- Instrument platform of an outdoor survey rover. Datum: middle of the front axle; x left, y rearward.
- Stands on M4 posts at (±36, 5), (±56, 116), (±44, 227). Two channels, 15 x 15 x 1.5 mm and 320 long, lie under it across y = 116 and 227, and are fixed to it at x = ±150 by M3 clinch studs, pressed into 3 mm holes in the platform.
- Carries a meter on M4 screws at x 96 and 126, y 43 and 227; two chamber clamps, screwed at x -132 and -108, y 116 and 227; and a camera box, 126 x 132, centred at y = 60, on the first four posts and on screws at (±56, 60).
- Plugs 15 mm in diameter stand up through it, centres within x ±29, y 143 to 199, and are turned by hand.
- Room: x ±217, y -80 to 300.
- People lift the whole rover, 18 kg, by the side edges or by the meter.
- 20 a year.

Lifting decides this part. Each side edge takes 88 N, about 118 mm outside the nearest posts. A plain 1.5 mm sheet would bend there by 7 mm or more. The two channels are far stiffer, so the deck can stay a 1.5 mm sheet that spreads load into them. It is 6061-T6, laser-cut and powder coated. Square laser-cut edges would be too sharp for hands that lift 88 N a side, so the outline and the openings are chamfered by 0.3 mm on both faces before coating. The round holes stay square, because a clinch stud holds poorly in a chamfered one.

It measures 348 x 332 mm, with a bowed front edge. The sides reach 14 mm past the channels' ends, so fingers close on sheet and not on a sawn end.

The hatch over the plugs is 120 x 86 mm. It fits between the channels and leaves 23 mm beside the outermost plugs for finger and thumb. Two more openings lie under the camera box and the chamber, and a slot in each front corner.

Where meter and clamps stand over a channel, their screws pass through both, so a pull on the meter's rear screws reaches the channel directly.

The part in CadQuery (millimetres):

```python
"""Deck. X and Y run from the middle of the front axle; z = 0 is the deck's underside, 100.5 above the axle, and Z points up."""

import cadquery as cq

SIDES = (1, -1)  # left, right
CLEAR = {3: 3.4, 4: 4.5, 6: 6.4}
EDGE_BREAK = 0.3  # for the hands that lift the rover
LID_Y = (116, 464)
OPENING_R = 8
POSTS = [(s * x, y) for x, y in ((36, -111), (56, 0), (44, 111)) for s in SIDES]
DECK_T = 1.5
BEARER_STUD_X = 150
BEARER_Y = [LID_Y[0] + y for _, y in POSTS[2::2]]
DECK_X, DECK_CORNER_Y, DECK_NOSE_Y, DECK_BACK_Y = 174, -27, -57, 275
DECK_SLOT_AT, DECK_SLOT_L, DECK_SLOT_W, DECK_SLOT_TURN = (124, -15), 56, 9, 9
DECK_WELL = (94, 86)  # under the camera
DECK_HATCH, DECK_HATCH_Y = (120, 86), 174
DECK_WINDOW = (70, 86)  # under the detector, between its clamps
CAMERA_Y = 60
BOX_FOOT_X = 56
DETECTOR_AT = (-120, 247)
CLAMP_FOOT = 36
METER_X = 111
METER_PAD_Y = (36, 234)
METER_SCREW_PITCH = 30
METER_SCREW_IN = METER_PAD_Y[1] - BEARER_Y[1]  # four screws from below draw the meter down on its pads, the rear two through the bearer


def round_opening(width, length):
    return cq.Workplane("XY").rect(width, length).extrude(DECK_T).edges("|Z").fillet(OPENING_R)


DECK_POSTS = [(x, y + LID_Y[0]) for x, y in POSTS]
METER_SCREWS = [(METER_X + s * METER_SCREW_PITCH / 2, y + inward * METER_SCREW_IN) for y, inward in zip(METER_PAD_Y, SIDES) for s in SIDES]
BEARER_STUDS = [(s * BEARER_STUD_X, y) for y in BEARER_Y for s in SIDES]
BOX_FEET = [(s * BOX_FOOT_X, CAMERA_Y) for s in SIDES]
CLAMP_SCREWS = [(DETECTOR_AT[0] + s * CLAMP_FOOT / 3, y) for y in BEARER_Y for s in SIDES]

deck = (
    cq.Workplane("XY")
    .moveTo(DECK_X, DECK_CORNER_Y)
    .lineTo(DECK_X, DECK_BACK_Y)
    .lineTo(-DECK_X, DECK_BACK_Y)
    .lineTo(-DECK_X, DECK_CORNER_Y)
    .threePointArc((0, DECK_NOSE_Y), (DECK_X, DECK_CORNER_Y))
    .close()
    .extrude(DECK_T)
    .edges("|Z")
    .fillet(5)
)
for s in SIDES:
    slot = cq.Workplane("XY").slot2D(DECK_SLOT_L, DECK_SLOT_W, s * DECK_SLOT_TURN).extrude(DECK_T)
    deck = deck.cut(slot.translate((s * DECK_SLOT_AT[0], DECK_SLOT_AT[1], 0)))
for (x, y), size in (((0, CAMERA_Y), DECK_WELL), ((0, DECK_HATCH_Y), DECK_HATCH), ((DETECTOR_AT[0], sum(BEARER_Y) / 2), DECK_WINDOW)):
    deck = deck.cut(round_opening(*size).translate((x, y, 0)))

# outline and openings, on both faces; the round holes stay square for the clinch studs
deck = deck.faces("|Z").edges().chamfer(EDGE_BREAK)

for points, diameter in ((DECK_POSTS + CLAMP_SCREWS + METER_SCREWS + BOX_FEET, CLEAR[4]), (BEARER_STUDS, 3)):
    deck = deck.cut(cq.Workplane("XY").pushPoints(points).circle(diameter / 2).extrude(DECK_T))

result = deck
```
